Needed: a cross frame that stiffens a foam drone body and fixes the place of the equipment in it. Datum: centre plane x = 0, belly z = 0, in mm.

- The body here is 179 wide and 153 high, with a 6 mm foam wall. Above z = 134 a hatch opening begins.
- A battery tray arrives from the front, 3 thick, underside at z = 26. It can end in a tenon 24 wide. In a throw it pushes aft with 30 N.
- Two rails, 12 wide and 6 high, start here at x = ±36, undersides at z = 26.
- A 2 mm carbon rod runs along each wall at z = 78.
- An equipment tray 84 wide must lift out and slide forward over the frame, above z = 60.
- Motor leads pass on one side and video leads on the other, at least 80 apart. Cooling air passes too.
- 500 a year.

Tray and rails have to line up with each other before the body is closed, so one plate should locate them all. Laser-cut 3 mm plywood does this with mortises 0.3 mm larger than the tenon and the rails, and it needs no tooling.

The rim sits 1 mm deep in the foam wall, which gives the glue a groove. The frame stops at z = 100, below the hatch. A round-cornered opening 132 mm wide goes down to z = 58, so the 84 mm tray slides out over it and the frame becomes a U.

Two 20 mm holes at x = ±56 take the leads, with 92 mm between their edges. Two slots, 60 × 16 and 50 × 10 mm, let air through above and below the tray. Small notches at the rim clear the carbon rods. The tray's shoulders bear on the front face, so the 30 N does not hang on the tenon's glue.

The model, in CadQuery:

```python
"""Former. The battery tray and the rails are tenoned into it, so that its groove locates them all. Motor leads pass through one side, video leads through the other."""

import math
import cadquery as cq

HULL = [(0, 4, 56, 64, 2), (3, 12, 48, 72, 2), (10, 22, 39, 81, 2.1), (22, 32, 30, 90, 2.2), (60, 51, 16, 106, 2.3),
        (105, 66, 8, 120, 2.4), (163, 80, 3, 133, 2.5), (255, 90, 0.3, 149, 2.6), (360, 88, 0.3, 158, 2.7),
        (450, 81, 1, 160, 2.8), (550, 74, 7, 157, 2.8), (642, 68, 24, 149, 2.6), (690, 60, 37, 144, 2.5),
        (780, 43, 58, 138, 2.2), (824, 34, 66, 134, 2), (872, 22, 78, 122, 2)]
WALL = 6
SEAM_LEAN = 0.04  # draft at the centre seam
CUT_PLAY = 0.15
RIB_TOP = 26
LONGERON_Z = 78
PLY = 3
FORMER_Y, FORMER_TOP, FORMER_PORT, TENON_W = 290, 100, (56, 44), 24
RAIL_W = 12
RAIL_H = 6
RAIL_X = 36


def sin(degrees):
    return math.sin(math.radians(degrees))


def cos(degrees):
    return math.cos(math.radians(degrees))


def even(rows, shares):
    """Rows at those shares of the way along curves that pass through the given rows and never overshoot them."""
    steps = [math.hypot(b[0] - a[0], max(abs(v - u) for u, v in zip(a[1:], b[1:]))) for a, b in zip(rows, rows[1:])]
    rates = [[(v - u) / h for u, v in zip(a, b)] for a, b, h in zip(rows, rows[1:], steps)]
    slopes = [rates[0], *([2 * p * q / (p + q) if p * q > 0 else 0 for p, q in zip(a, b)] for a, b in zip(rates, rates[1:])), rates[-1]]
    out = []
    for share in shares:
        s, k = share * sum(steps), 0
        while k < len(steps) - 1 and s > steps[k]:
            s, k = s - steps[k], k + 1
        t, h = s / steps[k], steps[k]
        out.append([(1 + 2 * t) * (1 - t) ** 2 * a + t * (1 - t) ** 2 * h * p + t * t * (3 - 2 * t) * b + t * t * (t - 1) * h * q
                    for a, b, p, q in zip(rows[k], rows[k + 1], slopes[k], slopes[k + 1])])
    return out


FINE_HULL = even(HULL, [k / 900 for k in range(901)])


def hull_row(y, inset=0.0):
    """The fuselage's row at y, so far under its skin."""
    a, b = next(((a, b) for a, b in zip(FINE_HULL, FINE_HULL[1:]) if y <= b[0]), FINE_HULL[-2:])
    rates = [(v - u) / (b[0] - a[0]) for u, v in zip(a, b)]
    return [u + rate * (y - a[0]) + way * inset * math.hypot(1, rate) for u, rate, way in zip(a, rates, (0, -1, 1, -1, 0))]


def flank(row, side=1):
    """One side of a fuselage section, from the belly seam to the back seam, laid flat: its x across, its y up."""
    _, half, low, high, n = row
    points = []
    for k in range(11):
        s, c = sin(18 * k), cos(18 * k)
        r = (abs(s) ** n + abs(c) ** n) ** (-1 / n)
        points.append(cq.Vector(side * half * r * s, (low + high) / 2 - (high - low) / 2 * r * c, 0))
    run = half * math.pi / 10
    tangents = [cq.Vector(side * way, SEAM_LEAN, 0) * run for way in (1, -1)]
    return cq.Edge.makeSpline(points, tangents=tangents, parameters=list(range(11)), scale=False)


def hull_point(y, z, inset=0.0):
    """Where the left flank passes that height."""
    edge, low, high = flank(hull_row(y, inset)), 0, 1
    for _ in range(18):
        middle = (low + high) / 2
        low, high = (middle, high) if edge.positionAt(middle).y < z else (low, middle)
    return edge.positionAt(low)


def former_outline(y):
    """A former's outline at y, which sits 1 deep in the wall."""
    row = hull_row(y, WALL - 1)
    return cq.Wire.assembleEdges([flank(row), flank(row, -1)])


part = cq.Workplane("XY").add(former_outline(FORMER_Y)).toPending().extrude(PLY)
part = part.cut(cq.Workplane("XY").center(0, FORMER_TOP + 50).rect(200, 100).extrude(PLY))
part = part.cut(
    cq.Workplane("XY").center(0, FORMER_TOP).rect(132, 84).extrude(PLY)
    .edges("|Z").fillet(24)
)

for z, width, height in ((44, 60, 16), (16, 50, 10)):
    part = part.cut(cq.Workplane("XY").center(0, z).slot2D(width, height).extrude(PLY))  # air

part = part.cut(
    cq.Workplane("XY")
    .pushPoints([(way * FORMER_PORT[0], FORMER_PORT[1]) for way in (1, -1)])
    .circle(10).extrude(PLY)
)

for x, width, height in ((0, TENON_W, PLY), (RAIL_X, RAIL_W, RAIL_H), (-RAIL_X, RAIL_W, RAIL_H)):
    part = part.cut(
        cq.Workplane("XY").center(x, RIB_TOP + height / 2)
        .rect(width + 2 * CUT_PLAY, height + 2 * CUT_PLAY).extrude(PLY)
    )  # mortises

longeron_x = hull_point(FORMER_Y, LONGERON_Z, WALL - 1).x
part = part.cut(
    cq.Workplane("XY")
    .pushPoints([(way * longeron_x, LONGERON_Z) for way in (1, -1)])
    .rect(4, 3).extrude(PLY)
)  # longerons

result = part.translate((0, 0, -PLY / 2))
```
